Needed: the running surface for the only load wheel of a 40 kg overhead vehicle.

- It sits on an aluminium rim with a bed 136 mm in diameter and 36 mm wide, between flanges 164 mm across.
- The axle must stand 75 mm above the rail.
- The usual rail is a painted steel tube, 30 mm wide on top with 3 mm corner radii. Short links are 8 mm flat bar on edge, or 8 mm rope.
- It must keep the wheel centred on the rail, also in bends of 1 m radius.
- It carries 518 N: 392 N of weight, and 63 N from each of two sprung stabilisers that press up against the rail. For a moment it carries up to 1.4 kN. It passes 146 N of drive on slopes of 20 degrees.
- It may not creep on the rim under braking.
- Indoor use. Five a year, and one simple mould can be paid for.

Grip decides the material. Reckoned on the weight alone, a slope of 20 degrees needs a friction of 0.36 just to hold and 0.40 to pass the 146 N of drive, and natural rubber on painted steel should give more. I take a hard grade, 90 Shore A. It is vulcanised straight onto the primed rim, so no joint can creep.

The tread is 150 mm across, which leaves 7 mm of rubber. Flanks rise another 7 mm to the rim's flanges and centre the wheel. They stand 31 mm apart at the tread, 0.5 mm clear of the tube on each side. In a 1 m bend the rail curves by 0.55 mm over the length the flanks cover. They have 1 mm of play in all, so they don't bind. They lean outward to lead the wheel on.

A groove in the middle, 9 mm wide at the top, 8.2 mm at the bottom and 3 mm deep, takes flat bar and rope. It costs tread: 15 mm still bears on the tube's flat top.

The section is the same on both sides, and the mould parts through the axle.

CAD program (build123d, mm):

```python
"""Tyre. 90 Shore A, vulcanised into the wheel's rim. Its flanks centre it on the tube."""

from build123d import *

RAIL_WIDE = 30
TREAD_D = 150
FLANGE_D = 164
RIM_D, RIM_WIDE, ROPE_GROOVE = 136, 36, (9, 8.2, 3)  # top, bottom and depth: it takes 8 mm flat bar or rope, and leaves 15 mm of tread on the tube


def outline(points, radius=0, plane=Plane.XY):
    with BuildSketch(plane) as sketch:
        with BuildLine():
            Polyline(*points, close=True)
        make_face()
        if radius:
            fillet(sketch.vertices(), radius)
    return sketch.sketch


def turned(*profile, mode=Mode.ADD):
    """Revolves (radius, z) points about Z."""
    revolve(outline(profile, plane=Plane.XZ), Axis.Z, mode=mode)


tread, (groove, bottom, deep) = TREAD_D / 2, ROPE_GROOVE
side = [(RIM_D / 2, RIM_WIDE / 2), (FLANGE_D / 2, RIM_WIDE / 2), (FLANGE_D / 2, RIM_WIDE / 2 - 1.5), (tread, RAIL_WIDE / 2 + 0.5), (tread, groove / 2), (tread - deep, bottom / 2)]
with BuildPart() as part:
    turned(*side, *[(r, -z) for r, z in side[::-1]])

result = part.part
```
